- This button locks a small stapler shut for carrying. Pushed in from the near side, it blocks the driver arm both ways; pushed back from the far side, it frees it.
- Datum: the button's axis, and the stapler's centre plane.
- Frame: two 1 mm walls with outer faces 8 mm from centre. The near wall has a 5.9 mm hole on the axis, with a slot 4.7 mm wide running down from it to 5.35 mm below. The far wall has a slot 4.7 mm wide, from 3.55 to 5.35 mm below.
- Arm: its near wall lies 5.5 to 6.3 mm from centre. A window there is 3.8 mm wide and 2.5 mm high; the bar under it is 1.3 mm deep, and its top must be held 1.3 mm above the axis.
- Within 2.2 mm fore and aft of the axis, the magazine comes down to 3.4 mm below it, and the arm's walls to 3.5 mm.
- Outside the frame, stay below 3.5 mm above the axis: the handle passes there.
- Load: 170 N down when the locked handle is squeezed.
- It must click in both positions and stay captive. 500,000 a year.

One piece must slide, click, stay captive and carry 170 N. Acetal slides well on steel and springs back, so I mould the button in it.

- **Blocking:** a nose 0.8 mm long enters the arm's window and holds the bar down. A shelf 1.75 mm below the nose's underside catches the bar when the handle is squeezed. Bearing there is 170 / (0.8 x 5.5) = 39 MPa.
- **Load path:** a web 4.4 mm wide runs down from the shelf and stands in the near wall's slot.
- **Travel:** 1.5 mm. The nose then fills the arm's wall, and the face behind it meets the wall.
- **Click:** a forked keel passes under the magazine and through the far wall. Bumps of 0.5 mm on its tines snap right through that wall, so they hold the button both in and out. Barbs of 0.7 mm keep it captive.
- **Too early:** a 45° ramp on the nose lets the arm push the button out again.

The dimple in the head is 4 mm deep and cores out the thickest section.

The part in FreeCAD (millimetres):

```python
"""Lock button."""

import math

import FreeCAD as App
import Part
from FreeCAD import Vector

FRAME_T = 1
FRAME_HALF = 8
ARM_HALF = 6.3
LOCK_TRAVEL = 1.5
LOCK_STEPS = [(-13, 5.8), (-10.7, 5), (-9.9, 5.6)]  # from y, diameter
LOCK_FACE = -ARM_HALF - LOCK_TRAVEL
LOCK_DIMPLE = (3.4, 2.4, 4)  # length, height, depth
LOCK_NOSE = (1.3, 3, 0.8)  # underside over the axis, width, length
LOCK_RAMP = 0.25  # set-back of the nose's ramp: the arm cams out a button that was pushed too early
LOCK_SHELF = -0.45  # top over the axis; it slides under the arm's wall and stops a squeeze before the blade meets a staple
KEEL_W, KEEL_ZS, KEEL_END = 4.4, (-5.2, -3.7), 9.6
FORK_ROOT, FORK_GAP, DETENT, BARB = -1.7, 1.4, (0.5, 0.4), 0.7  # detent: height, run; it clicks right through the far wall

(bottom, top), (nose_z, nose_w, nose_l), (bump, run) = KEEL_ZS, LOCK_NOSE, DETENT
(face, head), (groove, neck), (root, body) = LOCK_STEPS
side, peak = KEEL_W / 2, FRAME_HALF - (FRAME_T + LOCK_TRAVEL) / 2
nose_end = LOCK_FACE + nose_l


def path(*points):
    return Part.makePolygon([Vector(x, y, 0) for x, y in points])


def quarter(x, y, radius, start):
    circle = Part.Circle(Vector(x, y, 0), Vector(0, 0, 1), radius)
    return Part.ArcOfCircle(circle, math.radians(start), math.radians(start + 90)).toShape()


# the body runs on to the end of the nose and the shelf
profile = Part.Wire([
    path((0, nose_end), (0, face), (head / 2 - 0.5, face)),
    quarter(head / 2 - 0.5, face + 0.5, 0.5, -90),
    path((head / 2, face + 0.5), (head / 2, groove - 0.2)),
    quarter(head / 2 - 0.2, groove - 0.2, 0.2, 0),
    path((head / 2 - 0.2, groove), (neck / 2, groove), (neck / 2, root), (body / 2 - 0.2, root)),
    quarter(body / 2 - 0.2, root + 0.2, 0.2, -90),
    path((body / 2, root + 0.2), (body / 2, nose_end), (0, nose_end)),
])
button = Part.Face(profile).revolve(Vector(0, 0, 0), Vector(0, 1, 0), 360)

# web down to the keel; pushed in, it stands on the frame's near wall; its foot shows under the head
web = Part.makeBox(KEEL_W, LOCK_FACE - root - 0.3, -bottom, Vector(-side, root + 0.3, bottom))

# forked keel under the magazine; each tine has a detent and a barb
half = [
    (side, LOCK_FACE), (side, peak - run), (side + bump, peak), (side, peak + run),
    (side, FRAME_HALF), (side + BARB, FRAME_HALF), (side + BARB, FRAME_HALF + 0.3), (side - 0.2, KEEL_END),
    (FORK_GAP / 2, KEEL_END), (FORK_GAP / 2, FORK_ROOT),
]
outline = half + [(-x, y) for x, y in reversed(half)]
keel = Part.Face(path(*outline, outline[0])).extrude(Vector(0, 0, top - bottom))
keel.translate(Vector(0, 0, bottom))

# nose
nose = Part.makeBox(nose_w, body, body, Vector(-nose_w / 2, LOCK_FACE, nose_z))
clearance = Part.makeBox(2 * body, body, body, Vector(-body, LOCK_FACE, LOCK_SHELF)).cut(nose)

# shelf
shelf = Part.makeBox(KEEL_W, nose_l, LOCK_SHELF - bottom, Vector(-side, LOCK_FACE, bottom))

ramp = Part.makeBox(body, body, 1.5, Vector(-body / 2, -body / 2, 0))
ramp.Placement = App.Placement(
    Vector(0, LOCK_FACE - LOCK_RAMP, body / 2), App.Rotation(Vector(1, 0, 0), -45)
)

# dimple: a slot with 2 degrees of draft
length, height, depth = LOCK_DIMPLE
flat, r1 = (length - height) / 2, height / 2
r2 = r1 - depth * math.tan(math.radians(2))
floor = face + depth

middle = Part.Face(Part.makePolygon([
    Vector(-flat, face, -r1), Vector(-flat, face, r1),
    Vector(-flat, floor, r2), Vector(-flat, floor, -r2), Vector(-flat, face, -r1),
])).extrude(Vector(2 * flat, 0, 0))
end = Part.Face(Part.makePolygon([
    Vector(flat, face, 0), Vector(flat, face, r1),
    Vector(flat, floor, r2), Vector(flat, floor, 0), Vector(flat, face, 0),
])).revolve(Vector(flat, 0, 0), Vector(0, 1, 0), 180)
dimple = middle.multiFuse([end, end.mirror(Vector(0, 0, 0), Vector(1, 0, 0))]).removeSplitter()

result = button.cut(clearance).multiFuse([web, keel, shelf]).cut(ramp).cut(dimple).removeSplitter()
Part.show(result)
```
